A robot's face is an opening in a ball-shaped head of 118 mm radius and 3 mm wall, and this part fills it flush, showing two red hearts of light behind it but hiding everything else when they are off. Seen from the front, with the ball's centre as datum, the opening starts 72 mm below and follows tangent arcs up each side with radii of 125, 76, 16 and 70 mm over 40, 50, 60 and 20°, then one arc across the top, 215 mm wide in all; a backing lies 3.1 mm under the ball's surface all round, with M3 threads that point at the ball's centre, their axes crossing the ball's surface 101 mm to either side and 16 mm up. It is wiped daily, may be knocked, and 150 are needed a year.

The part must pass red light, hide what lies behind and keep a smooth curve. Smoked acrylic does this in the material itself, with no film or paint to wear off under daily wiping.

Acrylic sheet is heated and drawn into a hollow tool. The outer face touches the tool, so it takes the head's own 118 mm radius, and any change in thickness falls on the hidden side. That side is also the seat. The visor reaches 67° round the ball from its middle, and drawing a cap so deep stretches the sheet to 2 / (1 + cos 67°) = 1.44 times its area: 3 mm sheet would average 2.1 mm, and the visor would sit below the head's surface. So the sheet is 5 mm, and the inside is skimmed to 3 mm wherever it stays thicker, above all along the edge and round the screws. There the wall is 3 mm like the head's, so the visor lies flush on the backing.

The edge is milled after forming, to the opening's outline less 0.3 mm all round. That gap lets the visor drop in without grinding on the paint.

Two 3.4 mm holes, drilled square to the surface in the upper corners, take M3 screws. They give the screws 0.4 mm of play, so the acrylic is not strained as they are tightened, and a scratched visor can be changed without breaking a glue joint.

The model, in CadQuery:

```python
"""Visor. The ball's centre, the brief's datum, is at z = 1434 here; the face looks towards -y."""

import math
import cadquery as cq

WALL = 3
HEAD_R, HEAD_Z = 118, 1434
VISOR_BOTTOM, VISOR_GAP = 72, 0.3  # below the middle of the head; gap round it
VISOR_ARCS = ((125, 40), (76, 50), (16, 60), (70, 20))
VISOR_SCREW = (101, 16)  # in each of its corners: x, and height above the middle of the head
CLEAR = {3: 3.4, 4: 4.5, 5: 5.5, 6: 6.6, 8: 9}  # clearance holes, ISO 273
FAR = 700


def arc_outline(bottom, arcs, grow=0):
    """A symmetric outline: tangent arcs (radius, sweep) run from its lowest point up the right side, and one more closes the top."""
    x, z, heading = 0, bottom - grow, 0
    right = []  # start, middle and end of each arc
    for radius, sweep_angle in arcs:
        r = radius + grow
        cx = x - r * math.sin(heading)
        cz = z + r * math.cos(heading)
        sweep = math.radians(sweep_angle)
        middle, end = [
            (cx + r * math.sin(a), cz - r * math.cos(a))
            for a in (heading + sweep / 2, heading + sweep)
        ]
        right.append(((x, z), middle, end))
        (x, z), heading = end, heading + sweep

    outline = cq.Workplane("XZ").moveTo(0, bottom - grow)
    for _, middle, end in right:
        outline = outline.threePointArc(middle, end)
    outline = outline.tangentArcPoint((-x, z), relative=False)
    for start, middle, _ in reversed(right):
        outline = outline.threePointArc((-middle[0], middle[1]), (-start[0], start[1]))
    return outline.close()


def visor_outline(grow=0):
    return arc_outline(HEAD_Z - VISOR_BOTTOM, VISOR_ARCS, grow)


def ball(radius):
    """A sphere about the middle of the head, with its poles at the ears."""
    return cq.Workplane("YZ", origin=(0, 0, HEAD_Z)).sphere(radius)


def peg(plane, d, z0, z1):
    """A cylinder on a plane's normal, from z0 to z1."""
    return cq.Workplane(plane).workplane(offset=z0).circle(d / 2).extrude(z1 - z0)


VISOR_SCREWS = [
    cq.Plane(origin=(way.x, way.y, HEAD_Z + way.z), normal=way)
    for way in (
        cq.Vector(
            side * VISOR_SCREW[0],
            -math.sqrt(HEAD_R**2 - math.hypot(*VISOR_SCREW) ** 2),
            VISOR_SCREW[1],
        )
        for side in (1, -1)
    )
]

visor = (
    ball(HEAD_R)
    .intersect(visor_outline(-VISOR_GAP).extrude(FAR))
    .cut(ball(HEAD_R - WALL))
)
for land in VISOR_SCREWS:
    visor = visor.cut(peg(land, CLEAR[3], -WALL - 1, 1))

result = visor
```
